On an ice cream valve, a coil spring pushes the valve shut whenever power fails. This part passes the spring's force to the moving rod.

- Rod: 16 mm across. It ends in a flat shoulder with an M6 stud, 12 long, that screws into a steel fork below.
- Fork: its top is 40 x 15 mm. The stud must keep at least 9 mm of thread in it.
- Spring: 32 mm outside, 3 mm wire, round the rod. It must stay centred and not rub on the rod.
- Force: 69 N with the valve shut, 174 N open, at each serving.
- Splashes of mix and daily washing.
- 200 a year.

The rod's shoulder and the fork already come together on a thread, so I let them clamp the seat between them. It needs no fastening of its own.

It is a disc 34 mm across and 2 thick, with a 6.6 mm hole for the stud. Two millimetres leave 10 of the stud for the fork. The fork is only 15 mm wide, so the disc overhangs it. About 57 N of the open spring's force bears there, 4.6 mm outside the fork's edge, and bends the floor with 13 MPa.

A collar 4 mm high rises from the disc. Outside it measures 25 mm, 1 mm less than the spring's bore, and centres the coil. Inside it is bored to 16.5 and fits over the rod's end, so that the seat centres itself before it is clamped.

Everything is round, so it is turned from 304 bar, and the parted face is cleaned up in a second chucking.

The part in OpenSCAD (millimetres):

```openscad
// Spring seat.
// The fork clamps it against the push rod's shoulder.

$fn = 96;

DRAW_SPRING_WIRE = 3;
DRAW_SPRING_D = 32;

CLEAR_6 = 6.6;
ROD_D = 16;
SPRING_PILOT = DRAW_SPRING_D - 2 * DRAW_SPRING_WIRE - 1;  // a pilot centres each end of the spring
SPRING_PILOT_H = 4;
SEAT_D = DRAW_SPRING_D + 2;
SEAT_BORE = ROD_D + 0.5;

floor = 2;
top = floor + SPRING_PILOT_H;
seat_chamfer = 0.3;
pilot_chamfer = 0.5;

module spring_seat() {
    rotate_extrude()
        polygon([
            [CLEAR_6 / 2, 0],
            [SEAT_D / 2, 0],
            [SEAT_D / 2, floor - seat_chamfer],
            [SEAT_D / 2 - seat_chamfer, floor],
            [SPRING_PILOT / 2, floor],
            [SPRING_PILOT / 2, top - pilot_chamfer],
            [SPRING_PILOT / 2 - pilot_chamfer, top],
            [SEAT_BORE / 2, top],
            [SEAT_BORE / 2, floor],
            [CLEAR_6 / 2, floor]
        ]);
}

spring_seat();
```
